- A walking toy's foot has a bar that reaches sideways under the body. This part hangs that bar under the foot's main rod.
- Datum: the axis of one 7.8 mm hole in the main rod, which opens downward and is 10 mm deep.
- The toe bar lies below, square to the main rod. Its 7.8 mm holes, also 10 mm deep, are at 5 mm on either side of the datum along the bar.
- All these holes are 7.8 mm over their middle 4.4 mm, and widen from there by 1° a side to 7.9 mm at both mouths.
- The main rod and the toe bar are both 10 mm wide; the toe bar has a round end 10 mm from the datum.
- A third rod, also 10 mm wide, lies along the underside of the main rod. Its square end, 5 mm from the datum, meets the toe bar's side and keeps the bar from swinging under the main rod.
- The gap between the main rod and the toe bar may be 2 mm at most.
- Load: the floor pushes up with 3.2 N on a pad 55 mm along the bar.
- The bar must not turn on this part. A child takes the joint apart by hand.
- 100,000 a year, for dry rooms.

One hole above has to meet two below, half a pitch to each side. So the part is a plate with one peg up and two down. The two lower pegs keep the bar from turning on it.

The load's leverage decides the upper peg: 3.2 N x 55 mm = 176 Nmm, borne across a single hole. A peg 5 mm long grips over 4.6 mm and would press on the hole's ends with at least 38 N. At 7.5 mm long that falls to about 25 N. Bending at its hollow root, 7.88 mm outside and 5.4 mm inside, is about 5 MPa.

The plate is 1.5 mm thick, within the 2 mm gap, and 20 x 10 mm with round ends to match the bar.

ABS suits the load and the repeated fitting. All pegs point along the mould's pull, so it parts in the plate's edge and needs no slides.

CAD program (FreeCAD, mm):

```python
"""Adapter. Its upper peg is long, to bear the toe bar's leverage across the hole."""

import FreeCAD as App
import Part
from FreeCAD import Vector
from math import cos, radians, sin, tan

GRID = 10
HALF = GRID / 2
PEG = 7.88
PEG_BORE = 5.4
RELIEF, OFF_CENTRE = 0.15, 0.4  # pins and pegs grip on three lands, and their wall springs between them: 10 to 40 N in or out
PEG_LONG = 5
FOOT_PEG = 7.5
LEAD_IN = 0.4
DRAFT = 0.6
KIT_DRAFT = 1
PEG_LAND = 2.9
EASED = tan(radians(KIT_DRAFT))
ADAPTER = 1.5

ORIGIN = Vector(0, 0, 0)
X_AXIS = Vector(1, 0, 0)
Z_AXIS = Vector(0, 0, 1)


def polar(radius, angle):
    return radius * cos(radians(angle)), radius * sin(radians(angle))


def turned(*profile):
    """A solid of revolution about Z from (radius, z) corners."""
    # drawn on the -X side, so that the seam falls in a relief and not across a land
    corners = [Vector(-r, 0, z) for r, z in profile]
    face = Part.Face(Part.makePolygon(corners + corners[:1]))
    return face.revolve(ORIGIN, Z_AXIS, 360)


def shank(profile, across, draft):
    """A turned pin or peg of that diameter, cut down to three lands with a shallow relief between them."""
    top = max(z for r, z in profile)
    r = across / 2 - RELIEF + OFF_CENTRE
    pin = turned(*profile)
    for angle in (0, 120, 240):
        x, y = polar(OFF_CENTRE, angle)
        relief = Part.makeCone(r + (top + 1) * tan(radians(draft)), r, top + 1, Vector(x, y, -1))
        pin = pin.common(relief)
    return pin


def peg(long=PEG_LONG):
    """A hollow peg, standing on z = 0, that grips a kit hole over nearly all its length."""
    r, bore, start = PEG / 2, PEG_BORE / 2, long - PEG_LONG
    foot = [(r + start * EASED, 0), (r, start)] if start else [(r, 0)]
    return shank([(bore, 0), *foot, (r, start + PEG_LAND), (r - (PEG_LONG - LEAD_IN - PEG_LAND) * EASED, long - LEAD_IN), (r - LEAD_IN, long), (bore + 0.1, long)],
                 PEG, DRAFT)


# half the plate's cross-section, widest at mid-height
rim = HALF - ADAPTER / 2 * tan(radians(5))
section = Part.Face(Part.makePolygon([
    Vector(HALF, 0, 0),
    Vector(HALF, rim, 0),
    Vector(HALF, HALF, ADAPTER / 2),
    Vector(HALF, rim, ADAPTER),
    Vector(HALF, 0, ADAPTER),
    Vector(HALF, 0, 0),
]))
side = section.extrude(Vector(-GRID, 0, 0))
end = section.revolve(Vector(HALF, 0, 0), Vector(0, 0, -1), 180)
plate = side.multiFuse([
    end,
    side.rotated(ORIGIN, Z_AXIS, 180),
    end.rotated(ORIGIN, Z_AXIS, 180),
]).removeSplitter()

adapter = plate.fuse(peg(long=FOOT_PEG).translated(Vector(0, 0, ADAPTER)))
for x in (-HALF, HALF):
    adapter = adapter.fuse(peg().rotated(ORIGIN, X_AXIS, 180).translated(Vector(x, 0, 0)))

result = adapter.removeSplitter()
Part.show(result)
```
